A fan impeller of glass-filled nylon, 68 mm across, spins at 18,000 rpm on a plain motor shaft, and this small part joins the two. The nylon is moulded round it.

Measure from the motor's face. The shaft is 3.175 mm in diameter and ends at 9.5 mm. The impeller's back lies at 4.3 mm, and that distance has to come right by itself at assembly, because the impeller runs close to the housing on both sides. The nylon boss round the joint is 10 mm across and may reach to 11 mm. The motor gives 11 mN m in service and 30 mN m at its peak. The impeller must not creep along or round the joint, and the assembled fan is balanced. We need 50,000 a year.

At 18,000 rpm the bore has to run true to the outside, so both are turned in one chucking. Free-cutting brass suits that and takes a fine bore. Nylon pressed straight on the shaft would relax and let go.

The hub is 6 mm across and 6.5 mm long, which leaves 2 mm of nylon round it. Its bore is 3.15 mm, 0.025 mm under the shaft, for a press fit. The bore is blind and 5.2 mm deep: the shaft's end meets its floor, and 9.5 − 5.2 = 4.3 mm puts the impeller's back where it belongs without a gauge. A 0.3 mm chamfer leads the shaft in.

Outside, two knurled lands hold the nylon against turning. Between them a groove 1.3 mm wide and 0.5 mm deep fills with nylon and locks the impeller along the axis.

CAD program (build123d, mm):

```python
"""Impeller hub. Its closed end, 10.8 mm from the motor's face, lies at z = 0, and z runs toward the motor. The knurl on both lands is not drawn"""

from build123d import *

FAN_TOP = 37.5
DISC_Z = 32
DISC_T = 1.2
FAN_SHAFT = 3.175
FAN_SHAFT_L = 9.5
INSERT_D, INSERT_L, INSERT_GROOVE, INSERT_BORE = 6, 6.5, (5, 1.3), FAN_SHAFT - 0.025  # knurled brass hub, reamed for a press fit


def section(points, plane=Plane.XZ):
    with BuildSketch(plane) as outline:
        with BuildLine():
            Polyline(*points, close=True)
        make_face()
    return outline.sketch


IMPELLER_TOP = DISC_Z + DISC_T
INSERT_DEEP = IMPELLER_TOP - FAN_TOP + FAN_SHAFT_L  # the shaft's end meets the bore's floor, which sets the impeller's height
bore = INSERT_BORE

r, (groove, wide) = INSERT_D / 2, INSERT_GROOVE
low, high = (INSERT_L - wide) / 2, (INSERT_L + wide) / 2
with BuildPart() as hub:
    revolve(section([(0, 0), (r, 0), (r, low), (groove / 2, low), (groove / 2, high), (r, high), (r, INSERT_L), (0, INSERT_L)]), Axis.Z)
    if bore:
        revolve(section([(0, INSERT_L - INSERT_DEEP), (bore / 2, INSERT_L - INSERT_DEEP), (bore / 2, INSERT_L - 0.3), (bore / 2 + 0.3, INSERT_L), (0, INSERT_L)]), Axis.Z, mode=Mode.SUBTRACT)

result = hub.part
```
